A child opens this door under a toy quadcopter with a fingernail and swaps the cell. Distances run forward from the craft's centre, heights from the ground.

The belly's underside is at 7 mm. Its opening is 28.8 mm wide from the tail wall (-33.9) to +18.5, then 23.0 mm wide to +28.4. The tail wall is open 28.8 mm wide up to 14.6 mm, and 10.2 mm wide up to 22.6. The hinge axis is at +23.2, 11.8 mm up, in two slots 3.5 mm wide, which pass right through walls 1.7 mm thick that start 11.5 mm each side of the middle. The slots are open at the top, and the battery box closes them once the door is in. The door swings 95 degrees.

The cell, 42 × 25 × 7.5 mm and 14 g, lies on the door from -28.5, underside at 8.1, pressed down with 5 N. A fixed ledge, 10.2 mm wide, has its face at -31 and its top at 9.6; the door must hold there, against about 50 N in a fall. The ledge belongs to the battery box, which is fixed above the door. The box's guides for the cell hang over the door's side edges, down to 12.5 mm, from -29.7 to -2; from there to the hinge its side walls end at 14.8. 200,000 are needed yearly.

Opening by fingernail calls for a snap that is part of the door, so I choose ABS, injection moulded in one piece with its hinge pins.

The ledge's top is only 1.5 mm above the door's floor, so a finger rising straight from the floor would have no length to bend. The latch is a U instead: it climbs behind the end lip to about 22 mm and hangs back down, 1.4 mm thick and up to 9 mm wide. That leaves 11.3 mm of leg above the barb. With 0.6 mm of bite the strain is 1.5 × 1.4 × 0.6/11.3² = 1%. The leg ends in a tab 1.5 mm below the belly, where a nail can reach it.

The latch alone is not safe enough for a toy. The cell fits into the small-parts cylinder, 31.7 mm wide and 25.4 to 57.1 mm deep, and toy standards such as ASTM F963 let no battery that small come out without a tool; with the latch alone, one push of a nail frees it. So the floor has a 1.5 mm hole at -30.7, 9.5 mm left of the middle, for a 1.7 × 6 mm tapping screw with a flat end, thread on its last 2.5 mm only and a 1.2 mm neck from there to the head. The hole just clears the cove, so the loose thread rests on the flat floor. Once driven through the floor, the thread can't drop back, so the screw stays in the door when loose. I ask the battery box's designer for a boss above it, 3.8 mm wide, on the box's tail wall. It starts 0.6 mm above the floor, clear of the cove, and is bored 2.2 mm wide up to 2.7 mm above the floor, where the loose screw's tip, 2.5 mm up, stands free, and 1.35 mm wide from there to 6 mm; the tight screw reaches 6 - 1.1 = 4.9 mm above the floor and so grips over 2.2 mm. The box doesn't have this boss yet; until it does, the screw holds nothing and the toy must not be sold. An adult then undoes the screw before a nail can open the latch, so the child doesn't swap the cell alone, as the brief would have it.

The floor is 1.1 mm thick. Side walls of 1.2 mm make it a tray, which stiffens it under the cell in a fall, and coves lead the curved lip into the floor beside the latch. The pins are 3.2 mm thick, for free play in their slots. Five long slots ventilate the cell.

The model, in CadQuery:

```python
"""Battery door."""

import math
import cadquery as cq

ARM = 113  # centre to rotor axis
SEAM = 27  # height of the joint between the shells
DRAFT = 1.5
RIB_DRAFT = 0.6
BELLY = [(0, 20), (30, 20), (42, 18.2), (60, 13.2), (80, 9), (92, 7.6), (97, 9), (102, 13.2), (108, 15), (ARM, 15)]  # from the centre, depth under the seam
BELLY_Z = SEAM - BELLY[0][1]
BAY_W = 28.8
DOOR_GAP = 0.3
HINGE_X, HINGE_Z, HINGE_PIN_D, HINGE_PIN_L, TONGUE_W, KNUCKLE_T = 23.2, 11.8, 3.2, 2.4, 22.4, 1.6
KNUCKLE_R = HINGE_Z - BELLY_Z
TRAY_WALL, TRAY_TAIL, TRAY_KNEE, TRAY_TOP, SHOULDER = 1.2, 10, (-1, 12.1), 14, (14.6, 16.6)  # the door's side walls pass under the cell's guides, rise toward the hinge and step in before the cell
LIP_X, LIP_R, LIP_T, LIP_W, LIP_TOP, LIP_CORNER = -34.7, 32, 1.2, 41, 23, 6.2
COVE_L, COVE_H = 4.4, 1.2  # the door's floor thickens toward the lip
LATCH_X, LATCH_T, LATCH_W, LATCH_ROOT, LATCH_TAB = -32.9, 1.4, 9, 20.9, 5.5  # the U-latch's free leg hangs behind the lip
LEDGE_X = -31
LEDGE_Z = 9.6
BARB_BITE = 0.6
CATCH_TOP = 22.6
BARB_X, BARB_Z = LEDGE_X + BARB_BITE, LEDGE_Z + 0.02
PANEL, DOOR_T, CURL_T = 1.0, 1.1, 1.8  # walls of the battery box, the door and its knuckle
VENTS, VENT_X, VENT_PITCH, VENT_L, VENT_W = 5, -8.5, 4.4, 32, 2  # slots in the door, under the cell
SCREW_AT, SCREW_HOLE_D = (-30.7, 9.5), 1.5  # the captive screw's 1.7 mm thread is driven through and can't drop back
CELL_X = -28.5
CELL_Z = BELLY_Z + DOOR_T
BOX_TAIL = CELL_X - 0.4 - PANEL


def slope(degrees):
    return math.tan(math.radians(degrees))


def rib(x0, x1, y0, y1, z0, z1, draft=RIB_DRAFT):
    """A rib or pocket that has these sides at z0 and widens by its draft toward z1."""
    length, width = abs(x1 - x0), abs(y1 - y0)
    (low, g0), (high, g1) = sorted([(z0, 0), (z1, abs(z1 - z0) * slope(draft))])
    return cq.Workplane("XZ", origin=((x0 + x1) / 2, (y0 + y1) / 2, low)).wedge(
        length + 2 * g0, high - low, width + 2 * g0,
        g0 - g1, g0 - g1, length + g0 + g1, width + g0 + g1,
        centered=(True, False, True),
    )


def lip_front():
    """The lip as seen from the tail: its lower corners are round."""
    height = LIP_TOP - BELLY_Z + 1
    top = LIP_W / 2 - height * slope(1)
    return (
        cq.Workplane("YZ")
        .polyline([(-LIP_W / 2, BELLY_Z), (LIP_W / 2, BELLY_Z), (top, BELLY_Z + height), (-top, BELLY_Z + height)])
        .close()
        .extrude(lip_axis)
        .edges("|X and <Z")
        .fillet(LIP_CORNER)
    )


def latch_sides():
    """The latch is widest in the door's floor."""
    ends = [rib(LIP_X - 2, BARB_X + 1, -LATCH_W / 2, LATCH_W / 2, BELLY_Z + DOOR_T / 2, z, -RIB_DRAFT) for z in (CATCH_TOP, LATCH_TAB - 1)]
    return ends[0].union(ends[1])


half, lip_axis, lean = BAY_W / 2 - DOOR_GAP, LIP_X - LIP_R, (LIP_TOP - BELLY_Z) * slope(RIB_DRAFT)
lip = (
    cq.Workplane("XZ")
    .polyline([(LIP_X - LIP_T - lean, BELLY_Z - 1), (LIP_X + lean, BELLY_Z - 1), (LIP_X, LIP_TOP), (LIP_X - LIP_T, LIP_TOP)])
    .close()
    .revolve(360, (lip_axis, 0, 0), (lip_axis, 1, 0))
    .intersect(lip_front())
)
lip_inside = cq.Workplane(origin=(lip_axis, 0, BELLY_Z)).circle(LIP_R - LIP_T / 2).extrude(LIP_TOP - BELLY_Z)

# on each side of the latch they lead the lip into the floor
cove_plane = cq.Workplane(origin=(lip_axis, 0, BELLY_Z))
cove_sides = cove_plane.box(-lip_axis, 2 * half - TRAY_WALL, LIP_TOP - BELLY_Z, centered=(False, True, False), combine=False).cut(
    cove_plane.box(-lip_axis, LATCH_W + 2, LIP_TOP - BELLY_Z, centered=(False, True, False), combine=False)
)
coves = (
    cq.Workplane("XZ")
    .polyline([(LIP_X - LIP_T / 2, CELL_Z), (LIP_X + COVE_L, CELL_Z), (LIP_X - LIP_T / 2, CELL_Z + COVE_H)])
    .close()
    .revolve(360, (lip_axis, 0, 0), (lip_axis, 1, 0))
    .intersect(cove_sides)
)

sides = [rib(0, 2 * HINGE_X, -TONGUE_W / 2, TONGUE_W / 2, HINGE_Z, z, -RIB_DRAFT) for z in (TRAY_TOP, BELLY_Z - 1)]
knuckle = (
    cq.Workplane("XZ", origin=(0, TONGUE_W, 0))
    .moveTo(sum(SHOULDER) / 2, BELLY_Z)
    .lineTo(HINGE_X, BELLY_Z)
    .threePointArc((HINGE_X + KNUCKLE_R, HINGE_Z), (HINGE_X, HINGE_Z + KNUCKLE_R))
    .lineTo(sum(SHOULDER) / 2, HINGE_Z + KNUCKLE_R)
    .close()
    .extrude(2 * TONGUE_W)
    .intersect(sides[0].union(sides[1]))
)

curl = KNUCKLE_R - CURL_T
trough = (
    cq.Workplane("XZ")
    .moveTo(0, CELL_Z)
    .lineTo(HINGE_X, CELL_Z)
    .ellipseArc(curl, KNUCKLE_R - DOOR_T, 270, 360)
    .lineTo(HINGE_X + curl + 0.02, HINGE_Z)
    .lineTo(HINGE_X + curl + 0.02 + KNUCKLE_R * slope(DRAFT), HINGE_Z + KNUCKLE_R)
    .lineTo(0, HINGE_Z + KNUCKLE_R)
    .close()
    .extrude(TONGUE_W / 2)
    .intersect(rib(0, 2 * HINGE_X, KNUCKLE_T - TONGUE_W / 2, TONGUE_W / 2 - KNUCKLE_T, BELLY_Z, LIP_TOP, RIB_DRAFT))
    .mirror("XZ", union=True)
)

# they make the door a tray
over_walls = (
    cq.Workplane("XZ", origin=(0, BAY_W, 0))
    .polyline([(LIP_X - 9, TRAY_TAIL), (LIP_X, TRAY_TAIL), TRAY_KNEE, (SHOULDER[0], TRAY_TOP), (SHOULDER[0], LIP_TOP), (LIP_X - 9, LIP_TOP)])
    .close()
    .extrude(2 * BAY_W)
)
walls = (
    rib(LIP_X - 8, SHOULDER[1], -half, TRAY_WALL - half, CELL_Z, TRAY_TOP, -RIB_DRAFT)
    .union(rib(LIP_X - 8, SHOULDER[1], half - TRAY_WALL, half, CELL_Z, TRAY_TOP, -RIB_DRAFT))
    .cut(over_walls)
    .cut(lip_inside)
    .union(rib(*SHOULDER, -half, half, CELL_Z, TRAY_TOP, -RIB_DRAFT))
)

# a fingernail pushes the tab toward the lip, and the barb leaves the battery box's ledge
front, top = LATCH_X + LATCH_T, LATCH_ROOT + LATCH_T
latch = (
    cq.Workplane("XZ", origin=(0, LATCH_W, 0))
    .polyline([
        (LIP_X - 1, BELLY_Z), (LIP_X + 0.25, BELLY_Z), (LIP_X + 0.5, LATCH_ROOT), (LATCH_X, LATCH_ROOT),
        (LATCH_X + 0.18, LATCH_TAB), (front + 0.15, LATCH_TAB), (front + 0.2, BARB_Z),
        (BARB_X, BARB_Z), (BARB_X, BARB_Z + 0.4), (front + 0.12, BARB_Z + 2.2), (front, top), (LIP_X - 1, top),
    ])
    .close()
    .extrude(2 * LATCH_W)
    .intersect(latch_sides())
)

latch_gap = cq.Workplane(origin=(LIP_X - 1.2, 0, BELLY_Z)).box(
    BOX_TAIL - LIP_X + 1, LATCH_W + 2, DOOR_T, centered=(False, True, False)
)
vents = (
    cq.Workplane(origin=(VENT_X, 0, BELLY_Z))
    .rarray(1, VENT_PITCH, 1, VENTS)
    .slot2D(VENT_L, VENT_W)
    .extrude(DOOR_T)
)
screw_hole = cq.Workplane(origin=(*SCREW_AT, BELLY_Z - 1)).circle(SCREW_HOLE_D / 2).extrude(DOOR_T + 2)
pin = (
    cq.Workplane("XZ", origin=(HINGE_X, TONGUE_W / 2 + HINGE_PIN_L, HINGE_Z))
    .circle(HINGE_PIN_D / 2)
    .extrude(HINGE_PIN_L + KNUCKLE_T / 2)
    .faces(">Y")
    .edges()
    .chamfer(0.3)
)
door = (
    cq.Workplane(origin=(LIP_X - 8, 0, BELLY_Z))
    .box(SHOULDER[1] - LIP_X + 8, 2 * half, DOOR_T, centered=(False, True, False))
    .cut(lip_inside)
    .cut(latch_gap)
    .cut(vents)
    .union(lip)
    .union(walls)
    .union(coves)
    .union(knuckle)
    .union(latch)
    .cut(trough)
    .cut(screw_hole)
    .union(pin)
    .union(pin.mirror("XZ"))
)

result = door
```
